- Props up a 19 mm collar plate on a telescopic boom tube, where a hydraulic rod pushes the collar's upper ear forward.
- Heights are from the boom's axis, lengths backward from the collar's rear face.
- The push is 22.6 kN at height 162, on the boom's centre line.
- The tube's rounded ridge runs back from the collar at height 82.2.
- The rod's coupler, 45 mm in diameter, lies directly above, centred at height 162.
- When the boom draws in, the next tube's collar stops 81 mm behind this one.
- Welded to both collar and ridge. Outdoors, painted; 60 a year.

The rod pushes 80 mm above the ridge, so it tries to fold the collar forward with 22.6 × 0.08 = 1.8 kN·m. A web behind the collar, in line with the push, takes that as tension down into the tube.

I make it as long and tall as the room allows. It is 72 mm long, which leaves 9 mm to the other collar when drawn in. The pull on the ridge weld grows from the collar to the heel, so it acts two thirds along, at 48 mm, and comes to 1.8 / 0.048, about 38 kN. At the heel that is about 1.04 kN per mm, or 104 MPa in two beads with a 5 mm throat, which S355 carries. The top is at height 136, 3.5 mm under the coupler.

It is one flat laser-cut piece of S355, 12.7 mm thick, the same steel as its neighbours for welding. The top runs level for 24 mm, then slopes down to a 6 mm high heel. Metal above that slope would carry little, and a heel is easier to weld round than a sharp point.

The part in FreeCAD (millimetres):

```python
"""Collar gusset, lying on its side: x runs forward from the collar's rear face, y up from the boom's axis, and the boom's centre line is at half the thickness in z."""

import FreeCAD as App
import Part
from FreeCAD import Vector
from math import cos, radians

T6 = 6.35
T13 = 12.7
BEND_R = {T6: 14.5}
HEX_SLOPE, PAD_GAP = 30, 8
HEX_STEP = (T6 + PAD_GAP) / cos(radians(HEX_SLOPE))
MIDDLE = (60.5, 102 - HEX_STEP)  # half width, height of the ridge
RIDGE_R = BEND_R[T6] + T6
GUSSET_L = 72
COUPLER_D = 45
RAM_V = 162


def crest(size):
    """The height of a boom's rounded ridge."""
    return size[1] - RIDGE_R * (1 / cos(radians(HEX_SLOPE)) - 1)


ridge, top = crest(MIDDLE), RAM_V - COUPLER_D / 2 - 3.5
corners = [(0, ridge), (0, top), (-24, top), (-GUSSET_L, ridge + 6), (-GUSSET_L, ridge)]
outline = Part.makePolygon([Vector(x, y, 0) for x, y in corners + corners[:1]])
gusset = Part.Face(outline).extrude(Vector(0, 0, T13))

result = gusset
Part.show(result)
```
